This ring sets a handheld hardness tester square on the metal being tested and catches the impact body if someone fires into the air. Take the contact face as zero, with x running back into the tester.

It screws onto a guide tube with an M9 x 0.5 male thread from x = 3.5 and a plain end, 8.3 mm across, at x = 1.6, and seats on a flat 16.5 mm nose face at x = 6. The impact body is 6.95 mm across, with a 3.8 mm nose whose ball tip stands 3 mm ahead of the body's shoulder. The ball must be able to reach 1.5 mm past the contact face and no further. The body weighs 5.45 g and arrives at about 2 m/s.

Users press with 30 N, on flats and in hollows down to 30 mm radius, and unscrew the ring by hand for cleaning. Yearly need: 3,000.

The ring is round throughout and takes knocks on bare metal, so I turn it from free-cutting steel, tumble it and blacken it.

The ball's reach sets the inside. A lip 1.5 mm thick stops the body's shoulder at x = 1.5, which puts the ball tip 1.5 mm past the face. The 5 mm hole clears the 3.8 mm nose by 0.6 all round. The lip also stays 0.1 mm short of the guide tube, so the ring seats on the nose face and not on the tube.

The outside is 19 mm, with 0.6 mm chamfers that leave a flat 17.8 across. In a 30 mm radius hollow that face stands 1.35 mm above the bottom, within the ball's reach. The M9 thread runs 3.6 mm in from the back, with 0.9 mm of room under the tap. A 12 mm neck makes the seat.

CAD program (OpenSCAD, mm):

```openscad
// Support ring. It stands on its contact face, z = 0; z here is the brief's x.

$fn = 96;

RING_D = 19;
RING_L = 4.7;
RING_EDGE = 0.6;
RING_NECK_D = 12;
NOSE_X = 6;
RING_HOLE_D = 5;
RING_LIP = 1.5;
RING_THREAD_L = 3.6;
PITCH = 0.5;
RING_THREAD = 9;
eps = 0.01;

module rod(d, z0, z1) {
    translate([0, 0, z0])
        cylinder(d = d, h = z1 - z0);
}

module ring() {
    difference() {
        union() {
            // Body, chamfered at both ends
            hull() {
                rod(RING_D - 2 * RING_EDGE, 0, RING_L);
                rod(RING_D, RING_EDGE, RING_L - RING_EDGE);
            }
            rod(RING_NECK_D, RING_L - eps, NOSE_X);
        }
        rod(RING_HOLE_D, -eps, RING_LIP + eps);
        rod(RING_THREAD - PITCH, RING_LIP, NOSE_X + eps);
        rod(RING_THREAD, NOSE_X - RING_THREAD_L, NOSE_X + eps);
    }
}

ring();
```
